This part connects an outer load busbar to the moving blades of a 250 A changeover switch. Heights and distances are from the shaft's axis.
- Busbar: 25 mm wide, from above. Its M10 bolt lies parallel to the shaft, 69.5 mm up and 12.5 mm from the bar's end, tightened to 25 N m. The lug stands 4 mm outward of the pole's middle plane.
- Blades: paired ribs, 2.4 mm apart when open and 3.0 mm when closed, 40 N each. Closed, they touch 30 to 38 mm out, 45 degrees up, at front or rear. Open, the blades lie level, with edges 9.1 mm up; leave 8 mm of air.
- The arc must start 40 mm out, inside the chutes.
- Housing: outer faces at 44 mm. Solid corners start 37 mm out and 27.5 mm up. The part lies in a seat 2.8 mm deep, cut 0.1 mm larger all round, so beside its edges the corners start 28.1 mm up. A 12.3 mm collar passes through the part, 33 mm up.
- One design for left and right poles; 40,000 a year.

The part must carry 250 A, enter between the blades and hold still while its bolt is tightened. I stamp it from 3 mm copper and silver it. At 25 mm wide it carries 250 / 75 = 3.3 A/mm². Two short necks beside the collar's hole total about 58 mm².

The entry edge is 17.5 mm up, 8.4 mm above the open blades. It runs 41.5 mm out each way, so a blade's tip leaves it inside the chute. Bevels of 12 degrees thin it to 1.6 mm, which enters the 2.4 mm gap freely.

The horns' backs, 28 mm up, bear on the housing's corners. With the collar as the other support, the bolt's torque puts 25 N m / 39 mm = 0.64 kN on one corner.

The 4 mm joggle lies between 44.5 and 54.6 mm up, above the housing and below the busbar's end at 57 mm. Front and rear are symmetrical, so the same piece, turned round, fits the other outer pole.

The part in CadQuery (millimetres):

```python
"""Joggled common terminal.

The origin is on the shaft's axis, in the pole's middle plane; Y is up, and Z runs along the shaft, outward.
"""

from math import cos, radians, sin, tan
import cadquery as cq

FIT = 0.1
BAR_W, BAR_T, BAR_HOLE, BAR_EDGE = 25, 3, 11, 12.5
TOP = 82
ROWS = 58
JOGGLE, JOGGLE_AT, JOGGLE_ANGLE, JOGGLE_R = 4, 44.5, 30, 4.5
ENTRY = 17.5  # the level edge that enters between the blades; its outer end is the arcing horn, inside the chute
NOSE, BEVEL = 1.6, 12  # its thickness and lead-in
SHOULDER, SHOULDER_W = 41.5, 43  # of the common terminal, under the housing's top
HORN_BACK = 28
CASE = 44
ROOM = 37
STUD_AT = 33
SPIGOT_D = 12.3


def mirrored(corners, sx=-1, sy=1):
    """Half an outline, closed by its mirror image."""
    return corners + [(sx * x, sy * y, r) for x, y, r in reversed(corners)]


ROW_OUT = (ROWS + BAR_W) / 2
COMMON = mirrored([(ROW_OUT, ENTRY, 2), (ROW_OUT, HORN_BACK, 1.5), (ROOM - 2, HORN_BACK, 1.5), (SHOULDER_W / 2, SHOULDER, 3), (BAR_W / 2, SHOULDER, 2), (BAR_W / 2, TOP, 1.5)])
COMMON_HOLES = [(0, TOP - BAR_EDGE, BAR_HOLE), (0, STUD_AT, SPIGOT_D + 2 * FIT)]
JOGGLE_FROM = JOGGLE_AT + (JOGGLE_R + BAR_T / 2) * tan(radians(JOGGLE_ANGLE / 2))

knee = JOGGLE_FROM + JOGGLE / tan(radians(JOGGLE_ANGLE))
joggle_end = knee + JOGGLE_FROM - JOGGLE_AT

# The flat outline with its holes, thicker than the joggle is high
bar = cq.Workplane("XY").polyline([(x, y) for x, y, r in COMMON]).close()
for x, y, d in COMMON_HOLES:
    bar = bar.moveTo(x, y).circle(d / 2)
bar = bar.extrude(BAR_T / 2 + JOGGLE, both=True)
for x, y, r in COMMON:
    bar = bar.edges("|Z").edges(cq.selectors.NearestToPointSelector((x, y, 0))).fillet(r)

# The bent sheet from the side, with the lead-in running out to a point before the entry edge
half = BAR_T / 2
outer_r = JOGGLE_R + BAR_T
bend_z = JOGGLE_R + half  # how far outward the first bend's centre lies, along Z
s, c = sin(radians(JOGGLE_ANGLE)), cos(radians(JOGGLE_ANGLE))
tip = ENTRY - NOSE / 2 / tan(radians(BEVEL))
bevel_end = tip + half / tan(radians(BEVEL))
sheet = (
    cq.Workplane("YZ")
    .moveTo(tip, 0)
    .lineTo(bevel_end, -half)
    .lineTo(JOGGLE_AT, -half)
    .tangentArcPoint((JOGGLE_AT + outer_r * s, bend_z - outer_r * c), relative=False)
    .lineTo(joggle_end - JOGGLE_R * s, JOGGLE - bend_z + JOGGLE_R * c)
    .tangentArcPoint((joggle_end, JOGGLE - half), relative=False)
    .lineTo(2 * TOP, JOGGLE - half)
    .lineTo(2 * TOP, JOGGLE + half)
    .lineTo(joggle_end, JOGGLE + half)
    .tangentArcPoint((joggle_end - outer_r * s, JOGGLE - bend_z + outer_r * c), relative=False)
    .lineTo(JOGGLE_AT + JOGGLE_R * s, bend_z - JOGGLE_R * c)
    .tangentArcPoint((JOGGLE_AT, half), relative=False)
    .lineTo(bevel_end, half)
    .close()
    .extrude(CASE, both=True)
)

result = bar.intersect(sheet)
```
